Closes the underside of a robot's forearm and carries the tool motor's drive board inside it. A technician should be able to lower board and lid together.

Origin: elbow axis on the frame's underside; x toward the tool, z up; mm.

- Frame: 56 wide, rounded at R28 about the origin; M2.5 threads at (−23, 0), (95, ±23) and (156, ±23).
- Wrist plate: begins at x 168.2, level with the lid.
- Side covers: inner faces at y ±28.8, lower edges at z −2.5; only the hole plug may stand below these.
- Drive board: 72 x 44, underside at z 4, held by M3 screws at (33, 18), (45, −18) and (83, 18).
- A 10 mm hole plug at (−5, 0).
- Load: the board and a hand's push. Visible from below; white.
- 1,000 a year.

A flat sheet is enough, since the frame carries the arm's loads. I take 5052-H32, 2 thick, laser cut without a bend and painted white. It lies 0.5 above the covers' edges.

The outline follows the frame: R28 at the elbow, which leaves 0.8 to the covers, and a square end at x 167.8, 0.4 short of the wrist plate. The five screw holes are countersunk, because ordinary heads would stand below the covers.

Three holes of 4.2 take M3 standoffs, 6 long, clinched into the sheet. They end 4 above it and carry the board, so the drive comes down with the lid and can be worked on in the open. A plain 10 mm hole takes the plug.

The part in FreeCAD (millimetres):

```python
"""Forearm lid. Here z = 0 is level with the side covers' lower edges, 2.5 below the frame's underside."""

import FreeCAD as App
import Part
from FreeCAD import Vector

CLEARANCE = {2.5: 2.9, 3: 3.4, 4: 4.5, 5: 5.5, 6: 6.6}
SHEET = 2
DRIVE_HOLES = [(18, -18), (6, 18), (-32, -18)]
PLUG_X = -5
FLOOR_Z = 0.5
FOREARM_FRAME_R = 28
FOREARM_TROUGH_R = 23
WRIST_PLATE_X = 168
TOOL_DRIVE_X = 51
LID_TOP = FLOOR_Z + SHEET
SIDES = (1, -1)

FOREARM_LID_HOLES = [(-FOREARM_TROUGH_R, 0), *((x, s * FOREARM_TROUGH_R) for x in (95, 156) for s in SIDES)]


def bore(d, x, y):
    return Part.makeCylinder(d / 2, SHEET + 2, Vector(x, y, FLOOR_Z - 1))


def countersink(size, x, y, proud=1):
    r, big = CLEARANCE[size] / 2, 1.12 * size
    head = Part.makeCone(big + proud, r, big + proud - r, Vector(x, y, FLOOR_Z - proud))
    return head.fuse(bore(CLEARANCE[size], x, y))


def bullet(x0, x1, r, z):
    """A bar with a round end of radius r about x0 and a square end at x1."""
    a, b = Vector(x0, r, z), Vector(x0, -r, z)
    c, d = Vector(x1, -r, z), Vector(x1, r, z)
    return Part.Face(Part.Wire([
        Part.Arc(a, Vector(x0 - r, 0, z), b).toShape(),
        Part.LineSegment(b, c).toShape(),
        Part.LineSegment(c, d).toShape(),
        Part.LineSegment(d, a).toShape(),
    ]))


lid = bullet(0, WRIST_PLATE_X - 0.2, FOREARM_FRAME_R, FLOOR_Z).extrude(Vector(0, 0, SHEET))

holes = [bore(10, PLUG_X, 0)]
# The tool drive is turned half a turn about z
holes += [bore(4.2, TOOL_DRIVE_X - x, -y) for x, y in DRIVE_HOLES]
holes += [countersink(2.5, x, y) for x, y in FOREARM_LID_HOLES]
for hole in holes:
    lid = lid.cut(hole)

result = lid.removeSplitter()
Part.show(result)
```
